- Closes the rear end of a reversible vane motor, carries the rotor's rear bearing and passes the air.
- Datum: the motor's axis; z = 0 at the rear face, against a rubber gasket; positive toward the motor; +Y up.
- Housing bore: 41.0 mm. Up to 9 mm of length is free.
- Bearing 696 (6 x 15 x 5 mm), flush with z = 0. The rotor's shoulder and a shim, both 8 mm across, touch its inner ring.
- Gasket and cylinder have 5 mm air ports at X = ±14, Y = 5.5, and the cap's air chambers open over them; one feeds while the other vents.
- Vent passages at the rim, 42 degrees to each side of +Y, 8.5 mm wide and 2.5 mm deep.
- A 3 mm keying pin passes at Y = 16.8.
- Rotor: 26.9 mm across, 0.05 mm from the plate. Six slots, 2.1 mm wide, have their floors 5.6 mm from the axis. Pressure air must get under the vanes on the fed side, and the two sides must stay apart.
- 6.3 bar, damp oily air, rubbing vane ends. 8,000 a year.

Thickness follows from what is stacked in it: 5 mm of bearing, 1.2 mm of air groove and 1.8 mm of metal between them make 8 mm. The bearing's seat is 14.98 mm, a press fit. Its floor is relieved inside 11.4 mm, so it touches the outer ring only. This relief is 0.4 mm deep and reaches 0.55 mm under the inner edges of the air grooves, where 1.4 mm of metal is left; that is ample for 6.3 bar on a groove 2.5 mm wide. An 8.3 mm hole clears the shim and shoulder.

On the motor's face, two arc grooves at 6.4 mm radius open into the bottoms of the rotor's slots and feed the vanes from below. The land between them at the top is 2.9 mm wide, more than a 2.1 mm slot, so no slot joins the two sides there. The feeds from the ports run aslant to the vanes, so a vane's end always rests on metal and can't drop in.

6061 is light and quick to cut, and hard anodising gives it a face that stands rubbing and damp. The plate is turned, then one milling set-up cuts ports, rim notches and grooves.

The part in CadQuery (millimetres):

```python
"""Rear plate."""

from math import atan2, cos, degrees, dist, radians, sin
import cadquery as cq

REAR_PLATE_L = 8
MOTOR_BORE = 41
CARTRIDGE_D = MOTOR_BORE - 0.04
PORT = (14, 5.5)
PORT_D = 5
FLUE_ANGLE = 42
FLUE_W = 8.5
FLUE_DEPTH = 2.5
FEED_R, FEED_ANGLES, FEED_W, FEED_DEPTH = 6.4, (25, 110), 2.5, 1.2
KEY_Y = 16.8
KEY_HOLE = 3.1
REAR_BEARING = (6, 15, 5)
SEAT_UNDER = 0.016
REAR_SHOULDER_D = 8


def polar(r, angle):
    return r * cos(radians(angle)), r * sin(radians(angle))


def plate_profiles(length, seat, bearing, steps, shaft):
    """Outside and inside of an end plate, from its outer face. The seat's floor bears on the outer ring only; steps of (radius, floor) follow it."""
    r = (bearing[1] - SEAT_UNDER) / 2
    outside = [(CARTRIDGE_D / 2 - 0.15, 0), (CARTRIDGE_D / 2, 0.3), (CARTRIDGE_D / 2, length)]
    inside = [(r + 0.1, 0), (r, 0.2), (r, seat)]
    for r, floor in [*steps, (shaft / 2 + 0.15, length)]:
        inside += [(r, inside[-1][1]), (r, floor)]
    return outside, inside


def feed():
    """The feed groove of one side: an arc under the vanes and a slot to it from the port."""
    start, end = 90 - FEED_ANGLES[1], 90 - FEED_ANGLES[0]
    middle = (start + end) / 2
    inner, outer = FEED_R - FEED_W / 2, FEED_R + FEED_W / 2
    (sx, sy), (ex, ey) = polar(FEED_R, start), polar(FEED_R, end)
    start_x, start_y = polar(FEED_W / 2, start - 90)
    end_x, end_y = polar(FEED_W / 2, end + 90)
    floor = cq.Workplane("XY", origin=(0, 0, REAR_PLATE_L - FEED_DEPTH))
    arc = (
        floor.moveTo(*polar(inner, start))
        .threePointArc(polar(inner, middle), polar(inner, end))
        .threePointArc((ex + end_x, ey + end_y), polar(outer, end))
        .threePointArc(polar(outer, middle), polar(outer, start))
        .threePointArc((sx + start_x, sy + start_y), polar(inner, start))
        .close()
        .extrude(FEED_DEPTH)
    )
    # aslant, so that a vane's end always has a land to run on
    slot = (
        floor.center((PORT[0] + ex) / 2, (PORT[1] + ey) / 2)
        .slot2D(dist(PORT, (ex, ey)) + FEED_W, FEED_W, degrees(atan2(PORT[1] - ey, PORT[0] - ex)))
        .extrude(FEED_DEPTH)
    )
    return arc.union(slot)


outside, inside = plate_profiles(REAR_PLATE_L, REAR_BEARING[2], REAR_BEARING, [(REAR_BEARING[1] / 2 - 1.8, REAR_BEARING[2] + 0.4)], REAR_SHOULDER_D)

plate = (
    cq.Workplane("XZ")
    .polyline(outside + inside[::-1])
    .close()
    .revolve(360, (0, 0, 0), (0, 1, 0))
    .copyWorkplane(cq.Workplane("XY"))
    .pushPoints([(0, KEY_Y)])
    .circle(KEY_HOLE / 2)
    .cutBlind(REAR_PLATE_L)
    .pushPoints([PORT, (-PORT[0], PORT[1])])
    .circle(PORT_D / 2)
    .cutBlind(REAR_PLATE_L)
)

# Two notches in the plate's rim, which carry the cap's vented air past the plate.
flue = (
    cq.Workplane("XY")
    .center(*polar(MOTOR_BORE / 2, 90 - FLUE_ANGLE))
    .slot2D(FLUE_W, 2 * FLUE_DEPTH, -FLUE_ANGLE)
    .extrude(REAR_PLATE_L)
)
plate = plate.cut(flue).cut(flue.mirror("YZ"))

# air under the vanes throws them out at the start
groove = feed()
plate = plate.cut(groove).cut(groove.mirror("YZ"))

result = plate
```
